- Purpose: one of two slanting rods that keep a robot's axle upright and stop it moving sideways.
- From the ball centre on the chassis (datum), the ball centre on the axle lies 123 mm along the robot, 33.5 mm inward and 13 mm lower.
- Both ends take bought ball-joint rod ends: M3 female thread in a hole 8 mm deep, whose first 1.2 mm is bored clear to 3.2 mm, end face 21 mm from the ball's centre and 7 mm across flats.
- Load: 350 N, push or pull, with knocks; the balls pass no bending.
- Exposed to dust and scratches.
- 8 pieces a year.

The ball centres are √(123² + 33.5² + 13²) = 128.1 mm apart. Taking off 21 mm at each end leaves a body of 86.1 mm between the rod ends' faces, with an M3 stud 7 mm long at each end for the 8 mm holes.

Since the balls pass no bending, the rod only has to resist pull and buckling. The studs are its weakest section: 350 / 5.03 = 70 MPa. I make it from 7075-T6, because knocks come on top and a thin aluminium thread has little to spare in a softer alloy.

The body is 6 mm across. It buckles at π² x 71000 x 63.6 / 128.1² = 2.7 kN, nearly eight times the load, and between its chamfer and the hole's 3.2 mm mouth it gives each rod end a shoulder (5.2 - 3.2) / 2 = 1 mm wide to tighten against; the run-out of the stud's thread lies in the hole's clear mouth. It is turned from bar, threaded and anodised against scratches.

CAD program (build123d, mm):

```python
"""Upper link."""

from build123d import *

EDGE = 0.4  # lead-in chamfer of turned pieces
WHEELBASE = 330
TYRE_R = 78
UPPER_EYE = Vector(9, 10, 42)
AXLE = Vector(0, -WHEELBASE / 2, TYRE_R)
UPPER_PIVOT = Vector(42.5, -32, 133)
EYE_SHANK = 21
STUD_L = 7
UPPER_L = (AXLE + UPPER_EYE - UPPER_PIVOT).length


def stepped(start, steps, sign):
    """(r, z) along steps of (diameter, end), with shoulders and mouths chamfered; sign is 1 outside, -1 inside."""
    points, radii = [], [d / 2 for d, _ in steps]
    for k, (d, end) in enumerate(steps):
        r = d / 2
        rises = [(r - radii[j]) * (sign > 0) if 0 <= j < len(steps) else 1 for j in (k - 1, k + 1)]
        a, b = (min(EDGE, rise / 2, (end - start) / 4) if r and rise > 0 else 0 for rise in rises)
        points += [(r - sign * a, start), (r, start + a)] if a else [(r, start)]
        points += [(r, end - b), (r - sign * b, end)] if b else [(r, end)]
        start = end
    return points


def revolved(points, mode=Mode.ADD):
    with BuildSketch(Plane.XZ) as half:
        with BuildLine():
            Polyline(*points, close=True)
        make_face()
    revolve(half.sketch, Axis.Z, mode=mode)


def turned(start, outside, inside=None):
    """A turned body along z from start; outside and inside are steps of (diameter, end)."""
    revolved(stepped(start, outside, 1) + stepped(start, inside or [(0, outside[-1][1])], -1)[::-1])


def link_steps(length, d=6):
    """A rod with an M3 stud at each end, between rod ends whose balls lie at 0 and length."""
    return EYE_SHANK - STUD_L, [(3, EYE_SHANK), (d, length - EYE_SHANK), (3, length - EYE_SHANK + STUD_L)]


with BuildPart() as link:
    turned(*link_steps(UPPER_L))

result = link.part
```
